- Closes the bottom of a welded hydraulic oil tank on a truck; 300 a year.
- Datum: the middle of the tank in plan, in mm.
- The tank's walls are 4 thick and measure 340 x 210 outside, with corners of radius 8. They stand on this part.
- A baffle crosses the tank at x 0. Oil returns on the +x side and the pump draws on the -x side.
- Suction: a hose tail, 32 bore and 38 outside, is welded on below at (-125, -3). The pump takes 55 l/min.
- A screw plug M18 x 1.5 with a 23 head must drain the tank at the same end.
- It holds 31 l of oil and must stay tight for years.

Oil weighs little here, about 27 kg, so strength doesn't set the thickness; the drain thread does. In 8 mm plate the M18 x 1.5 plug finds five turns. In plate as thin as the walls it would find under three, and a boss would have to be welded on.

The blank is mild steel S235, which welds easily, laser cut to the walls' own outline, 340 x 210 mm with 8 mm corners. One weld then runs round a flush edge.

Both openings lie on the suction side of the baffle. The outlet matches the hose tail's 32 mm bore, so nothing steps into the flow, which runs at 1.1 m/s. The drain sits 66 mm beside it. That leaves 35 mm between the tail and the plug's head for a tool. The thread goes through the plate, so no collar holds oil back.

CAD program (build123d, mm):

```python
"""Tank floor."""

from build123d import *

PUMP_Y = 394
TANK_X = 375
TANK_Y = 397
TANK_L = 340
TANK_W = 210
TANK_T = 4
TANK_FLOOR_T = 8
SUCTION = (250, PUMP_Y)
SUCTION_BORE = 32
DRAIN = (250, 460)


def contour(*corners):
    """A face through corners (u, v), or (u, v, radius) where they are rounded."""
    points = [corner[:2] for corner in corners]
    turn = sum(a[0] * b[1] - a[1] * b[0] for a, b in zip(points, points[1:] + points[:1]))
    with BuildSketch() as sketch:
        Polygon(*(points if turn > 0 else points[::-1]), align=None)
        for corner in corners:
            if len(corner) > 2:
                fillet(sketch.vertices().sort_by_distance((*corner[:2], 0))[0], corner[2])
    return sketch.sketch


def oblong(u0, u1, v0, v1, radius=None):
    return contour(*((u, v, radius) if radius else (u, v) for u, v in ((u0, v0), (u1, v0), (u1, v1), (u0, v1))))


def holes(d, *places):
    with Locations(*places):
        Hole(d / 2)


DRAIN_D = 18


def tank_end(t):
    extrude(oblong(-TANK_L / 2, TANK_L / 2, -TANK_W / 2, TANK_W / 2, 2 * TANK_T), t)


with BuildPart() as floor:
    tank_end(TANK_FLOOR_T)
    for d, (x, y) in ((SUCTION_BORE, SUCTION), (DRAIN_D, DRAIN)):
        holes(d, (x - TANK_X, y - TANK_Y))

result = floor.part
```
